Two of these run lengthwise under an ironing board's top. They carry the leg pivots and guide the sliding ends of the legs. Datum: centre of the fixed leg axle, x toward the nose, z up.

- Outer faces of the pair: 174 mm apart.
- Fixed axle, 7.9 mm, at (0, 0).
- Release shaft, 7.9 mm, at (418, 14.5), through the near-side piece only.
- An arm is held outside by 4 mm rivets at (-20, 2) and (30, 2).
- A sliding shoe 28 mm long, from z = -7.0 to 21.2, travels with its centre from x = 460 to 776. It pushes up with up to 150 N.
- Cross ribs rest at z = 22, every 110 mm from x = -25 to 745.
- Folded leg tubes lie between the pair, their outer sides 73.7 mm from the board's centreline. They splay outward from x = 800.
- Bending: 9.3 N·m each.
- 200,000 a year.

A long constant section with holes suits roll forming from pre-punched strip. DC01 at 0.61 mm is enough: the channel's section modulus is about 288 mm³, so 9.3 N·m gives 32 MPa.

The channel is 30 mm high and opens inward. Its inside height of 28.8 mm leaves the shoe about 0.5 mm of play. The top flange is 16 mm wide, for the ribs' spot welds. The lower lip is only 11 mm, which keeps it 2.3 mm clear of the folded tubes.

It runs from x = -39 to 797. That covers the shoe's last position, which ends at 790, and stops before the tubes splay.

The four holes (8.2 mm for the axle, 8.4 for the shaft, two of 4.2 for rivets) are repeated in mirror image about mid-length. One part, turned end for end, then serves both sides, and the spare holes cost nothing in the punch.

CAD program (FreeCAD, mm):

```python
"""Rail. x = 0 is its mid-length, 379 mm noseward of the fixed leg axle; y = 0 is its outer face; z = 0 is the axle's height.
HINGE_X, CRANK_X, RIVET_X and RAIL_START are measured from the board's heel, which lies 57 mm behind the axle."""

import math

import FreeCAD as App
import Part
from FreeCAD import Vector

AXLE_DROP = 28  # top axles below the deck
HINGE_X = 57
AXLE_HOLE = 8.2
RAIL_T = 0.61
RAIL_R = 0.8
RAIL_BELOW = 8
RAIL_TOP = 16
RAIL_LIP = 11
RAIL_START, RAIL_LENGTH = 18, 836
HAT_DEPTH = 6
RIVET_HOLE = 4.2
RIVET_X = (37, 87)
RIVET_Z = 2
RAIL_UP = AXLE_DROP - HAT_DEPTH
CRANK_X = 475
CRANK_Z = 14.5
CRANK_HOLE = 8.4


def rail_holes():
    """(x, z, diameter) from the rail's middle; punched both ways, so that one rail serves either side."""
    holes = [(HINGE_X, 0, AXLE_HOLE), (CRANK_X, CRANK_Z, CRANK_HOLE), *[(x, RIVET_Z, RIVET_HOLE) for x in RIVET_X]]
    return [(side * (x - RAIL_START - RAIL_LENGTH / 2), z, d) for x, z, d in holes for side in (1, -1)]


def point(y, z):
    """Point of the section, at the rail's end."""
    return Vector(-RAIL_LENGTH / 2, y, z)


def line(start, end):
    return Part.LineSegment(point(*start), point(*end)).toShape()


def corner(start, end, centre, radius, up):
    """Quarter arc between flange and web; up is 1 at the top, -1 at the bottom."""
    d = radius * math.sqrt(0.5)
    middle = point(centre[0] + d, centre[1] + up * d)
    return Part.Arc(point(*start), middle, point(*end)).toShape()


bend = RAIL_R + RAIL_T  # outside radius
top_centre = (-bend, RAIL_UP - bend)
low_centre = (-bend, bend - RAIL_BELOW)
section = Part.Wire([
    # outside of the section, from the top flange to the lip
    line((-RAIL_TOP, RAIL_UP), (-bend, RAIL_UP)),
    corner((-bend, RAIL_UP), (0, RAIL_UP - bend), top_centre, bend, 1),
    line((0, RAIL_UP - bend), (0, bend - RAIL_BELOW)),
    corner((0, bend - RAIL_BELOW), (-bend, -RAIL_BELOW), low_centre, bend, -1),
    line((-bend, -RAIL_BELOW), (-RAIL_LIP, -RAIL_BELOW)),
    # and back along the inside
    line((-RAIL_LIP, -RAIL_BELOW), (-RAIL_LIP, RAIL_T - RAIL_BELOW)),
    line((-RAIL_LIP, RAIL_T - RAIL_BELOW), (-bend, RAIL_T - RAIL_BELOW)),
    corner((-bend, RAIL_T - RAIL_BELOW), (-RAIL_T, bend - RAIL_BELOW), low_centre, RAIL_R, -1),
    line((-RAIL_T, bend - RAIL_BELOW), (-RAIL_T, RAIL_UP - bend)),
    corner((-RAIL_T, RAIL_UP - bend), (-bend, RAIL_UP - RAIL_T), top_centre, RAIL_R, 1),
    line((-bend, RAIL_UP - RAIL_T), (-RAIL_TOP, RAIL_UP - RAIL_T)),
    line((-RAIL_TOP, RAIL_UP - RAIL_T), (-RAIL_TOP, RAIL_UP)),
])
rail = Part.Face(section).extrude(Vector(RAIL_LENGTH, 0, 0))

for x, z, d in rail_holes():
    rail = rail.cut(Part.makeCylinder(d / 2, 2, Vector(x, -1, z), Vector(0, 1, 0)))

result = rail
Part.show(result)
```
